A benchtop laboratory machine draws cooling air through an arched opening at the foot of its front skin. This part closes the opening.

Datum: x from the centre plane, y rearward from the front toes, z up from the bench.

- The arch is 34.6 mm high at x 0. Its half width is 54 mm at z 31.3, 86 at z 23, 97 at z 18 and 104.5 at z 11.
- The skin's outer face lies at y 0 to 0.6; it is 3.5 mm thick and painted.
- Fix to the steel base: underside at z 10, front edge at y 9, M4 nuts at x ±45, y 15, reached from below.
- Free air area at least 700 mm²; no air slot wider than 2 mm.
- Visible, and wiped with alcohol.
- 200 a year.

The part is a grille and a bracket at once, so one piece of 1 mm DC01 steel does both: laser cut, bent once and painted white. No tool is needed.

The face follows the arch with a gap of 0.6 mm at the top and some 0.9 mm at the sides, so the painted edges don't rub. It stands at y 1.2, just behind the skin's face. Lower corners cut back towards a bend that ends at x ±88 would leave a gap at each, some 6 mm high above the base and 16 mm wide, and miss the 2 mm limit there. A bend cut square at x ±101.5, where the face meets it, would still leave up to 3.6 mm beside the flange. So face and bend both follow the arch, down to a flange that ends at x ±103.8, and the gap there is 1.7 mm at most. Beyond x ±88 the flange is only 13 mm deep, to clear the machine's feet, which are 20 mm across and stand at x ±105, y 26.

Slots of 13.2 × 1.6 mm keep below the 2 mm limit. Five rows hold 9, 11, 9, 7 and 5 of them, to suit the narrowing arch. That makes 41 slots of 20.6 mm², or 843 mm².

The foot is a flange, 207.6 mm long, that turns rearward under the base. Its middle 176 mm are 20 mm deep. Two 4.5 mm holes meet the nuts at x ±45, and the screws stay out of sight.

CAD program (FreeCAD, mm):

```python
"""Vent. Here y runs from its own front face, which stands at y 1.2 in the brief; x and z are the brief's."""

import math
from itertools import accumulate

import FreeCAD as App
import Part
from FreeCAD import Vector

CLEAR = {3: 3.4, 4: 4.5, 5: 5.5, 6: 6.6}  # clearance holes
ARCH = [(109, 0), (104.5, 11), (97, 18), (86, 23), (73, 27.3), (54, 31.3), (28, 33.9), (0, 34.6)]  # x, z
BASE_Z = 10
VENT_Y, VENT_T, VENT_SCREWS = 1.2, 1, [(-45, 15), (45, 15)]
VENT_SLOT, VENT_PITCH, VENT_ROWS = (13.2, 1.6), 16.5, {15: 9, 18.8: 11, 22.6: 9, 26.4: 7, 30.2: 5}  # z: slots in the row
VENT_END, VENT_EAR = 103.8, (88, 13)  # x of the flange's ends; from x 88 outward it is only 13 deep, to clear the feet


def curve(points):
    """A fair curve through the points, paced by the distances between them."""
    spline = Part.BSplineCurve()
    spline.interpolate(Points=points, Parameters=[0.0, *accumulate(a.distanceToPoint(b) for a, b in zip(points, points[1:]))])
    return spline.toShape()


def arch_outline(gap=0.0, y=0.0):
    line = [(x * (1 - gap / 75), z - gap) for x, z in ARCH]
    line += [(-x, z) for x, z in line[-2::-1]]
    points = [Vector(x, y, z) for x, z in line]
    return Part.Face(Part.Wire([curve(points), Part.LineSegment(points[-1], points[0]).toShape()]))


def angle_section(x, depth, top, t, r):
    """The web and its square flange, joined by a bend of inside radius r."""
    def p(y, z):
        return Vector(x, y, z)

    c = math.sqrt(0.5)
    y, z = t + r, BASE_Z + r  # centre of the bend
    return Part.Face(Part.Wire([
        Part.LineSegment(p(0, top), p(0, z)).toShape(),
        Part.Arc(p(0, z), p(y - (r + t) * c, z - (r + t) * c), p(y, BASE_Z - t)).toShape(),
        Part.LineSegment(p(y, BASE_Z - t), p(depth, BASE_Z - t)).toShape(),
        Part.LineSegment(p(depth, BASE_Z - t), p(depth, BASE_Z)).toShape(),
        Part.LineSegment(p(depth, BASE_Z), p(y, BASE_Z)).toShape(),
        Part.Arc(p(y, BASE_Z), p(y - r * c, z - r * c), p(t, z)).toShape(),
        Part.LineSegment(p(t, z), p(t, top)).toShape(),
        Part.LineSegment(p(t, top), p(0, top)).toShape(),
    ]))


def slot(x, z, length, width):
    """A cutter for a round-ended slot through the web."""
    r = width / 2
    h = length / 2 - r

    def p(dx, dz):
        return Vector(x + dx, -1, z + dz)

    outline = Part.Wire([
        Part.LineSegment(p(-h, -r), p(h, -r)).toShape(),
        Part.Arc(p(h, -r), p(h + r, 0), p(h, r)).toShape(),
        Part.LineSegment(p(h, r), p(-h, r)).toShape(),
        Part.Arc(p(-h, r), p(-h - r, 0), p(-h, -r)).toShape(),
    ])
    return Part.Face(outline).extrude(Vector(0, VENT_T + 2, 0))


vent = angle_section(-VENT_END, 20, 40, VENT_T, 1).extrude(Vector(2 * VENT_END, 0, 0))
vent = vent.common(arch_outline(0.6, -5).extrude(Vector(0, 30, 0)))  # face and bend follow the arch

cutters = []
for z, count in VENT_ROWS.items():
    for i in range(count):
        cutters.append(slot((i - (count - 1) / 2) * VENT_PITCH, z, *VENT_SLOT))
for x in (VENT_EAR[0], -VENT_EAR[0] - 40):
    cutters.append(Part.makeBox(40, 20, BASE_Z + 1, Vector(x, VENT_EAR[1], 0)))  # room for the feet
for x, y in VENT_SCREWS:
    cutters.append(Part.makeCylinder(CLEAR[4] / 2, BASE_Z + 1, Vector(x, y - VENT_Y, 0)))

result = vent.cut(cutters)
Part.show(result)
```
